- A welded sheet-steel bay, up to 500 kg, is lifted by crane from two eye bolts in its roof. This part carries them.
- Datum: middle of the bay, at the underside of its 3 mm roof.
- The bay's side walls take the load. Their inner faces are 1134 mm apart.
- The eye bolts are M16 with 27 mm of thread under the collar, 490 mm either side of the datum. They stand on the roof, over 26 mm holes.
- Each eye takes 2.5 kN; allow double for a jerk.
- The eye bolts stay in outdoors, and no rain may pass them into the high-voltage space below.
- 80 a year.

Rain decides the form. A through thread would leak, so the threads must be blind, and that needs solid metal. I take 40 mm square S235 bar, sawn to 1134 mm to fit between the side walls and welded to them.

The roof uses 3 mm of each eye bolt, so 24 mm enter the beam. The thread is 27 mm deep and its drilled hole 33 mm, which leaves a 7 mm floor. The roof's holes are seal-welded to the beam's top, so water cannot creep in between.

The eyes sit 77 mm from the walls. A jerk of 5 kN bends the beam there with 385 N·m. Beside the thread 24 x 40 mm remain, with a section modulus of 6400 mm³. The stress is 60 MPa, a quarter of yield.

The model, in OpenSCAD:

```openscad
// Lifting beam. Its threads are blind, so that no rain passes the eye bolts.
// The origin is the middle of its underside, 40 mm below the brief's datum; its top lies against the roof

$fn = 96;

COARSE = 2;  // pitch of M16
TAP_DRILL = 14;
SHEET = 3;
BAY_W = 1140;
EYE_X = 490;
BEAM_W = 40;
EYE_THREAD = 27;
eps = 0.01;

// A blind thread and the drilled hole under it, down from the origin.
module tapped_hole(d, deep) {
    floor_depth = deep + 3 * COARSE;
    translate([0, 0, -deep])
        cylinder(d = d, h = deep + eps);
    translate([0, 0, -floor_depth])
        cylinder(d = TAP_DRILL, h = floor_depth);
}

difference() {
    translate([-(BAY_W - 2 * SHEET) / 2, -BEAM_W / 2, 0])
        cube([BAY_W - 2 * SHEET, BEAM_W, BEAM_W]);
    for (x = [-EYE_X, EYE_X])
        translate([x, 0, BEAM_W])
            tapped_hole(16, EYE_THREAD);
}
```
